Two hand knobs draw this part down onto a battery pack in a survey boat, to hold it against a sponge pad that pushes back with about 220 N. Taking the middle between the knobs' M5 screws as datum, the screws stand 28 mm to each side, the pack's top begins 13 mm ahead, its socket and lifting loop begin 44 mm ahead, and a post 45 mm wide, level with the pack's top, supports the part from 7.5 mm behind to 12.5 mm ahead. It comes out through a 150 mm opening at every battery change, in bare hands and damp air; 150 a year.

Post and pack top are level, so a flat plate is enough: laser-cut aluminium 5052, 3 mm thick, with no bend.

It reaches 37 mm ahead of the screws. That covers 24 mm of the pack and stops 7 short of the socket and loop, so the pack can be unplugged with the clamp in place. Behind the screws it ends at 13.

The pack pushes the plate up, and only the screws hold it down. If all 220 N pressed at the front edge, 37 mm ahead of them, the width of 65 left between and beside the two holes would see 220 × 37 / 97.5 = 83 MPa, less than half the metal's yield of about 190.

The two holes are 5.5, easy to find with M5 screws at arm's length, with 7 mm of metal to the sides. Corners are rounded at 8 and the edges tumbled, because hands handle it.

The model, in build123d:

```python
"""Battery clamp."""

import math
from build123d import *

SHEET = 3
CLEAR = {3: 3.4, 4: 4.5, 5: 5.5, 6: 6.6, 12: 12.5, 16: 16.5}
SPACER = 26
CLAMP = (50, 76, 8)
CLAMP_Y = 28


def ring_of(count, radius, start=0):
    return [(radius * math.cos(a), radius * math.sin(a)) for a in (math.radians(start + 360 * k / count) for k in range(count))]


def slab(length, width, radius, x=0):
    with BuildSketch() as shape, Locations((x, 0)):
        RectangleRounded(length, width, radius)
    return shape.sketch


CLAMP_SCREWS = ring_of(2, CLAMP_Y, 90)
shape = slab(*CLAMP, (CLAMP[0] - SPACER) / 2)
thickness = SHEET
holes = [(CLAMP_SCREWS, CLEAR[5])]

with BuildPart() as plate:
    with BuildSketch():
        add(shape)
        for places, d in holes:
            with Locations(*places):
                Circle(d / 2, mode=Mode.SUBTRACT)
    extrude(amount=thickness, dir=(0, 0, 1))

result = plate.part
```
